Sixty housings a year for a frameless wheel motor, between its gearbox and its end shield.

Datum is the gearbox's face, z toward the motor.
- Gearbox: 112 mm across, with a 60 mm recess 3.5 mm deep for centring and four M5 threads on a 98 mm circle.
- Bearing 6003 (17 × 35 × 10): z = 2 to 12.
- Stator, 85 mm across and 23 long, glued in: z = 20 to 43. Its windings stand out up to 5.5 mm at each end, within 81 mm diameter.
- End shield: meets you at z = 58 with an 85 mm spigot 3 mm long. Its M5 tie screws pass through you into the gearbox.
- Motor leads leave sideways at z = 50 through a 10 mm spigot.

The air gap is only 0.6 mm. Torque is 2.4 N m, 4.4 at peak. The motor sits in a closed drum, so its heat must leave through you.

With 0.6 mm of air gap, the stator and the rotor's bearing must share one axis. I turn both seats in one chucking: 85.05 mm for the glued stator and 34.99 mm for the bearing. The end shield's spigot uses the stator's bore too, so the second bearing follows the same axis.

The material is 6061-T6 bar, because it carries the stator's heat to the outside. It is anodised with the seats masked.

Outside I keep the gearbox's 112 mm. That leaves a wall of 13.5 mm round the stator, which holds the four 5.5 mm tie-screw holes with about 4 mm on each side. A shoulder at z = 20 stops the stator, and a bore of 82.6 mm beyond it clears the windings. A spigot of 59.96 mm, 3 mm long, centres the housing in the gearbox. One radial 10 mm hole takes the leads.

The model, in CadQuery:

```python
"""Motor housing. Here z runs toward the gearbox, whose face lies at z = 150; the brief's z is 150 less this one."""

import cadquery as cq

BORE_6003 = 34.99
GEAR_S = 150
GEAR_D = 112
MOTOR_S = 92
MOTOR_PCD = 98
STACK_S = 107
STACK = 23
MOTOR_LEAD_S = 100
MOTOR_LEAD_D = 10
CLEAR = {3: 3.4, 4: 4.5, 5: 5.5, 6: 6.6, 8: 9, 10: 11, 12: 13.5}

MOTOR_HOUSING = [(43, MOTOR_S), (GEAR_D / 2 - 0.5, MOTOR_S), (GEAR_D / 2, MOTOR_S + 0.5), (GEAR_D / 2, GEAR_S), (29.98, GEAR_S), (29.98, GEAR_S + 2.5), (29.48, GEAR_S + 3), (15, GEAR_S + 3), (15, 148), (BORE_6003 / 2, 148), (BORE_6003 / 2, 138.5), (18, 138),
                 (41.3, 138), (41.3, STACK_S + STACK), (42.525, STACK_S + STACK), (42.525, MOTOR_S + 0.5)]


def make_motor_housing():
    housing = cq.Workplane("XZ").polyline(MOTOR_HOUSING).close().revolve(360, (0, 0), (0, 1))
    motor_holes = (
        cq.Workplane("XY", origin=(0, 0, MOTOR_S))
        .polarArray(MOTOR_PCD / 2, 45, 360, 4)
        .circle(CLEAR[5] / 2)
        .extrude(GEAR_S - MOTOR_S)
    )
    motor_lead = cq.Workplane("ZX", origin=(0, 0, MOTOR_LEAD_S)).circle(MOTOR_LEAD_D / 2).extrude(GEAR_D)
    return housing.cut(motor_holes).cut(motor_lead)


result = make_motor_housing()
```
